Two of these close the ends of a pin that holds the weighing gear of a polished brass scale. They keep the pin in its fork and are seen from both sides.

Requirements:
- Screws on an M4 × 0.7 stud, 6 mm long, and tightens against the pin's Ø4.95 shoulder.
- The shoulder stands about 0.2 mm proud of the fork's side. The fork has a 5 mm hole in a face 14 mm wide, and this part must not pass through the hole.
- Tightened by hand with thread lock.
- No sharp point, as cuffs and fingers pass it.
- No load along the pin beyond a knock.
- 600 a year, two to a scale.

With almost no load, the shape is free to be decorative, and one turning in C360 brass is the cheapest way to make it.

The foot is Ø13. It covers the 5 mm hole with plenty to spare and stays within the fork's 14 mm face. The tapped hole has 7 mm of full thread for the 6 mm stud, so the foot reaches the pin's shoulder before the stud runs out of thread. The drill goes about 3 mm deeper to give the tap room.

Behind the foot the outline narrows to a neck about 10 mm across, which still leaves 3 mm of wall round the thread. It then widens to a Ø15.6 rim for the fingers and tapers to a point, 16 mm from the foot. The point ends in a 0.8 mm flat, so it does not prick. It is polished all over.

The model, in CadQuery:

```python
"""Knob."""

import cadquery as cq

PITCH = {1.6: 0.35, 2: 0.4, 3: 0.5, 4: 0.7, 5: 0.8, 8: 1.25}  # ISO metric coarse
SMALL_M = 4
SMALL_THREAD = 6
KNOB = [(0, 0), (6.5, 0), (6.5, 1.2), (4.5, 3.3), (7.8, 6.5), (7.8, 7.5), (0.4, 16), (0, 16)]
WAIST_Z, WAIST_RADIUS = 3.3, 1.2


def turned(corners):
    return cq.Workplane("XZ").polyline(corners).close().revolve(360, (0, 0, 0), (0, 1, 0))


def drilled_depth(d, depth):
    return depth + 3 * PITCH[d]


def tapped(d, depth):
    """A blind tapped hole under z = 0."""
    core, floor = (d - PITCH[d]) / 2, drilled_depth(d, depth)
    return turned([(0, 0), (0, -floor - 0.6 * core), (core, -floor), (core, -depth), (d / 2, -depth), (d / 2, 0)])


knob = (
    turned(KNOB)
    .edges("%CIRCLE")
    .edges(cq.selectors.NearestToPointSelector((0, 0, WAIST_Z)))
    .fillet(WAIST_RADIUS)
    .cut(tapped(SMALL_M, SMALL_THREAD + 1).rotate((0, 0, 0), (1, 0, 0), 180))
)

result = knob
```
